The cook works a noodle robot from a box on its side, amid steam and wet cloths. We need its removable front.

It closes a steel tub, 188 mm wide and 228 mm high outside. Foam 4 mm thick seals against the tub's edge and should be squeezed to 2.8 mm. The tub has M4 threads in its top and bottom walls, 7.7 mm behind its edge: one in the middle and one 63 mm to either side.

The front carries:
- a display, 122 x 82 mm, with a 100 x 62 mm body behind and four M3 threads on 112 x 72 mm;
- four 22 mm push buttons with 29 mm collars;
- a speed knob with a 9 mm bush;
- a 21 x 15 mm snap-in rocker switch;
- a stud for an earth lead, on bare metal.

Water running down the box must not find the joint. 200 a year.

To keep running water off the joint, the front is a shallow tray that goes over the tub. It is 192 by 232 mm, folded from 1.5 mm DC01 with an 18 mm lip all round, which leaves 0.5 mm to the tub. The foam lies inside, behind the lip.

The corners are closed. Lips that end with their bends, 3.5 mm short of each outer corner, would leave a gap 2.8 mm wide, through which running water reaches the foam. So in the blank the straight part of each lip runs 2 mm past its bend at both ends, and neighbours meet at their inner edges; the four corners are then TIG-welded shut from the face to the lip's rear edge, and dressed flush before coating. A copper bar behind each weld keeps its root out of the 0.5 mm that the tub needs. The program draws the corners welded and dressed.

Six 5 mm holes in the top and bottom lips, 12 mm behind the face, meet the tub's threads when the foam is at 2.8 mm. The face itself then has no fixing screws.

The display's window is 101 by 63 mm, so its frame laps the opening by about 10 mm all round. The buttons stand in one row below it, 35 mm apart, which leaves 6 mm between collars. Knob and switch share the right-hand edge.

Every opening is laser-cut before folding. It is powder coated, with the earth stud's seat masked.

The part in build123d (millimetres):

```python
"""Control front. The face, with a lip all round that goes over the tub."""

from math import dist
from build123d import *

X, Y, Z = Vector(1, 0, 0), Vector(0, 1, 0), Vector(0, 0, 1)
SIDES = (-1, 1)
FLIP = Rot(180, 0, 0)
CLEAR = {3: 3.4, 4: 4.5, 5: 5.5, 6: 6.6, 8: 9, 10: 11}  # ISO 273 clearance holes
BOX_W = 192
BOX_H = 232
BOX_T = 1.5
BOX_LIP = 18
LID_SCREW_PITCH = 63
LID_SCREW_D = 12
DISPLAY_AT = (87, 149)
DISPLAY_W = 122
DISPLAY_H = 82
DISPLAY_SCREWS = [(56 * i, 36 * j) for i in SIDES for j in SIDES]
BUTTON_D, BUTTON_AT = 22, [(24 + 35 * k, 68) for k in range(4)]
KNOB_AT, KNOB_BUSH_D, SWITCH_AT = (169, 138), 9, (169, 82)
FRONT_EARTH_AT = (24, 28)


def on(point, z_dir=Z, x_dir=None):
    """The place whose origin is point and whose z looks along z_dir."""
    return Plane(origin=point, x_dir=x_dir, z_dir=z_dir).location


def hinge_line(plane, a, b, thickness, radius, angle):
    a, b = plane.from_local_coords(a), plane.from_local_coords(b)
    return a, b, Axis((a + b) / 2 + plane.z_dir * (thickness + radius if angle > 0 else -radius), (b - a) * angle)


def flange_plane(plane, a, b, thickness, radius, angle):
    """The plane of the flange that is folded from the edge a-b, on its left: x along the edge from its middle, y away from the bend."""
    a, b, axis = hinge_line(plane, a, b, thickness, radius, angle)
    turn = Axis((0, 0, 0), axis.direction)
    return Plane(axis.position + ((a + b) / 2 - axis.position).rotate(turn, abs(angle)), x_dir=b - a, z_dir=plane.z_dir.rotate(turn, abs(angle)))


def fold(plane, a, b, thickness, radius, angle, length=0):
    """Adds a bend to the sheet on plane, and a plain flange of that length. A positive angle folds toward the plane's z."""
    p, q, axis = hinge_line(plane, a, b, thickness, radius, angle)
    up = plane.z_dir * thickness
    add(Solid.revolve(Face(Wire.make_polygon([p, q, q + up, p + up])), abs(angle), axis))
    flange = flange_plane(plane, a, b, thickness, radius, angle)
    if length:
        add(Solid.make_box(dist(a, b), length, thickness, Plane(flange.from_local_coords((-dist(a, b) / 2, 0)), flange.x_dir, flange.z_dir)))
    return flange


def drill(places, diameter, depth):
    """A hole at each place, down its -z like a screw's shank."""
    add([Solid.make_cylinder(diameter / 2, depth, Plane(place * FLIP)) for place in places], mode=Mode.SUBTRACT)


def on_face(points, out=0):
    return [on((u, -out, z), -Y, X) for u, z in points]


def moved(points, by):
    return [(x + by[0], y + by[1]) for x, y in points]


def mitred_lip(plane, a, b, thickness, radius, length):
    """A lip folded back from the edge a-b, which runs on to the outer corners and meets its neighbours there at 45 degrees."""
    along, reach = (b - a).normalized(), thickness + radius
    with BuildPart() as lip:
        fold(plane, tuple(a - along * reach), tuple(b + along * reach), thickness, radius, -90, length)
        for corner, turn in ((a, 45), (b, 135)):
            keep = along.rotate(Axis.Z, turn)
            split(bisect_by=Plane(plane.from_local_coords(tuple(corner)), z_dir=plane.x_dir * keep.X + plane.y_dir * keep.Y))
    return lip.part


LID_SCREWS = [on((BOX_W / 2 + k * LID_SCREW_PITCH, LID_SCREW_D, z), Z if z else -Z) for z in (0, BOX_H) for k in (-1, 0, 1)]

t, k = BOX_T, 2 * BOX_T
sheet = Plane((0, t, 0), X, -Y)
corners = [Vector(k, k), Vector(k, BOX_H - k), Vector(BOX_W - k, BOX_H - k), Vector(BOX_W - k, k)]
with BuildPart() as front:
    with BuildSketch(sheet):
        with Locations((BOX_W / 2, BOX_H / 2)):
            Rectangle(BOX_W - 2 * k, BOX_H - 2 * k)
        with Locations(DISPLAY_AT):
            Rectangle(DISPLAY_W - 21, DISPLAY_H - 19, mode=Mode.SUBTRACT)
        with Locations(SWITCH_AT):
            Rectangle(12.9, 19.2, mode=Mode.SUBTRACT)  # for a 21 x 15 rocker switch
    extrude(amount=t)
    for a, b in zip(corners, corners[1:] + corners[:1]):
        # Drawn welded and dressed; in the blank the bends stop 3.5 short of each outer corner, and the straight lips 1.5
        add(mitred_lip(sheet, a, b, t, t, BOX_LIP - k))
    drill(on_face(moved(DISPLAY_SCREWS, DISPLAY_AT)), CLEAR[3], t)
    drill(on_face(BUTTON_AT), BUTTON_D + 0.4, t)
    drill(on_face([KNOB_AT]), KNOB_BUSH_D + 0.3, t)
    drill(on_face([FRONT_EARTH_AT]), 4, t)
    drill(LID_SCREWS, 5, t)

result = front.part
```
